Design the pin that locks a sprung nylon holder into a rack rail, so that a panel stays on without tools. Fingers press it in and turn it a quarter turn clockwise.

The holder, in mm rearward from the panel's front face:

- Upright keyhole, 4.3 wide and 5.9 high, through a floor from -4 to -2.
- Sprung lips above and below, 4.5 apart, from 4.6 to 5.0.
- Sprung legs left and right: 5.9 apart from -2 to 1.9; lands 5.3 apart from 10 to 11, with pointed ridges 0.3 high.
- While the holder snaps into the rail, the legs close to 2.4 apart at the ridges and 1.0 at 12.6. The unturned pin must not block them.

Needed of the pin:

- Captive when started 4 forward of home.
- Once turned, spreads each land 0.15, stops at 90 degrees, stays put and cannot be drawn out.
- At most 30 N from any one finger; position visible from the front.
- When home, reaches at most 12 in front.
- 8,000 a year.

One stem does each job at its own depth, so I work from the tip forward. The cam is 5.6 mm high and 1.6 mm thick. Upright, it stands clear between the closing legs; turned, it spreads the lands 0.15 mm each, and a notch in each edge receives a ridge. The tip thins to 0.8 mm as a lead-in.

Ahead of the cam, a 3.9 mm waist holds the lips when the pin is started, with the cam's wider end keeping it captive. A 4.9 mm bead clicks through them on the way home.

The shank is 5.6 mm in diameter with flats 4 mm apart. It passes the keyhole upright, then stands across it and overlaps 0.65 mm a side. Two square corners on the neck stop the turn against the keyhole's sides.

The 12 x 7 mm head gives fingers a lever and shows the position. Acetal turns easily on nylon, and a two-plate mould needs no slide.

The part in CadQuery (millimetres):

```python
"""Clip plunger. As it lies in the holder when pressed home; ribs, shank and cam stand upright when unlocked."""

from math import radians, tan
import cadquery as cq

PAD_L = 14
PAD_T = 4
BOW, BEVEL = 0.3, 0.5  # of the plunger's head
DRAFT = 0.6
HOLLOW = 2
LEG_L = 13
LAND_AT = 10
RIDGE_H, RIDGE_ANGLE = 0.3, 40  # detent: a ridge on each land drops into a notch of the cam
FINGER_L = 5
LIP_L = 0.4
PLAY = 0.3  # of the plunger in the keyhole
HEAD_L, HEAD_W, HEAD_T = 12, 7, 3
GROOVE_W, GROOVE_DEPTH = 1.8, 1.5
COLLAR_D, COLLAR_L = 6, 2.5
SHANK_D, FLATS, END_PLAY = 5.6, 4, 0.4  # the flattened shank turns behind the keyhole as a bayonet
SEAT_D, BEAD_D, WAIST_D = 4.4, 4.9, 3.9  # the lips click over the bead, from the waist (started) to the seat (home)
WAIST_L, BEAD_LEAD, LIP_PLAY = 0.7, 0.6, 0.1
CAM_T, CAM_L = 1.6, 2  # upright, it leaves the legs room to close
POINT_L, POINT = 1.5, (0.8, 3.4)  # lead-in
STROKE = 4


def bowed_block(length, width, thickness):
    """Head: bowed sides, a bevelled front toward -y, and draft on front and back."""
    x, z = width / 2 - BOW, length / 2
    block = (
        cq.Workplane("XZ")
        .moveTo(-x, -z)
        .lineTo(x, -z)
        .threePointArc((width / 2, 0), (x, z))
        .lineTo(-x, z)
        .threePointArc((-width / 2, 0), (-x, -z))
        .close()
        .extrude(thickness)
        .faces("<Y").edges().chamfer(BEVEL)
    )
    slope = z * tan(radians(DRAFT))
    drafted = (
        cq.Workplane("YZ")
        .polyline([(0, 0), (-slope, z), (slope - thickness, z),
                   (-thickness, 0), (slope - thickness, -z), (-slope, -z)])
        .close()
        .extrude(width, both=True)
    )
    return block.intersect(drafted)


def ridge(crest):
    """Section of the detent: a V that points at the axis from +x."""
    reach = 2 * RIDGE_H
    half = reach / tan(radians(RIDGE_ANGLE))
    return [(crest, 0), (crest + reach, -half), (crest + reach, half)]


shank, neck, seat, bead, waist = (d / 2 for d in (SHANK_D, FLATS, SEAT_D, BEAD_D, WAIST_D))
head_at, shank_from, cam_from = -PAD_T - COLLAR_L, END_PLAY - HOLLOW, FINGER_L + STROKE + LIP_PLAY
seat_from, waist_from = FINGER_L - LIP_L - LIP_PLAY, cam_from - WAIST_L
head = bowed_block(HEAD_L, HEAD_W, HEAD_T)

# neck, shank, seat, bead and waist; the shank tapers, as the locked legs bow in
plunger = (
    cq.Workplane("XY")
    .polyline([(0, -PAD_T), (neck, -PAD_T), (neck, shank_from), (shank, shank_from), (shank, 0),
               (seat, seat_from), (seat, FINGER_L), (bead, FINGER_L + BEAD_LEAD), (bead, waist_from - BEAD_LEAD),
               (waist, waist_from), (waist, cam_from), (0, LAND_AT)])
    .close()
    .revolve(360, (0, 0, 0), (0, 1, 0))
    .intersect(cq.Workplane("XY").box(FLATS, 2 * LEG_L, PAD_L))  # flats that pass the keyhole
)

# two square corners on the neck stop the turn against the keyhole's sides
neck_plane = cq.Workplane("XZ", origin=(0, -PAD_T, 0))
corner_h = neck + PLAY / 2
corner = (
    neck_plane.center(-neck / 2, corner_h / 2)
    .rect(neck, corner_h)
    .extrude(-PAD_T - shank_from)
    .intersect(neck_plane.circle(shank).extrude(-PAD_T - shank_from))
)
plunger = plunger.union(corner).union(corner.rotate((0, 0, 0), (0, 1, 0), 180))

# cam
cam_plane = cq.Workplane("XZ", origin=(0, cam_from, 0))
cam = (
    cam_plane.circle(shank)
    .extrude(-CAM_L)
    .intersect(cam_plane.rect(CAM_T, 2 * SHANK_D).extrude(-CAM_L))
)
point = (
    cq.Workplane("XZ", origin=(0, cam_from + CAM_L, 0))
    .rect(CAM_T, SHANK_D - RIDGE_H)
    .workplane(offset=-POINT_L)
    .rect(*POINT)
    .loft(ruled=True)
)
plunger = plunger.union(cam).union(point)

# notches for the ridges
notch = cam_plane.polyline(ridge(shank - RIDGE_H)).close().extrude(-CAM_L - POINT_L)
for angle in (90, -90):
    plunger = plunger.cut(notch.rotate((0, 0, 0), (0, 1, 0), angle))

plunger = plunger.union(head.translate((0, head_at, 0)))

# groove between the ribs
spread = HEAD_L * tan(radians(DRAFT))
groove = (
    cq.Workplane("XY", origin=(0, head_at - HEAD_T, 0))
    .rect(GROOVE_W, 2 * GROOVE_DEPTH)
    .workplane(offset=HEAD_L / 2)
    .rect(GROOVE_W + spread, 2 * GROOVE_DEPTH + spread)
    .loft(ruled=True)
)
plunger = plunger.cut(groove).cut(groove.mirror("XY"))

# collar
collar = (
    cq.Workplane("XY")
    .polyline([(0, head_at - BEVEL), (COLLAR_D / 2, head_at - BEVEL), (shank, -PAD_T), (0, -PAD_T)])
    .close()
    .revolve(360, (0, 0, 0), (0, 1, 0))
)

result = plunger.union(collar)
```
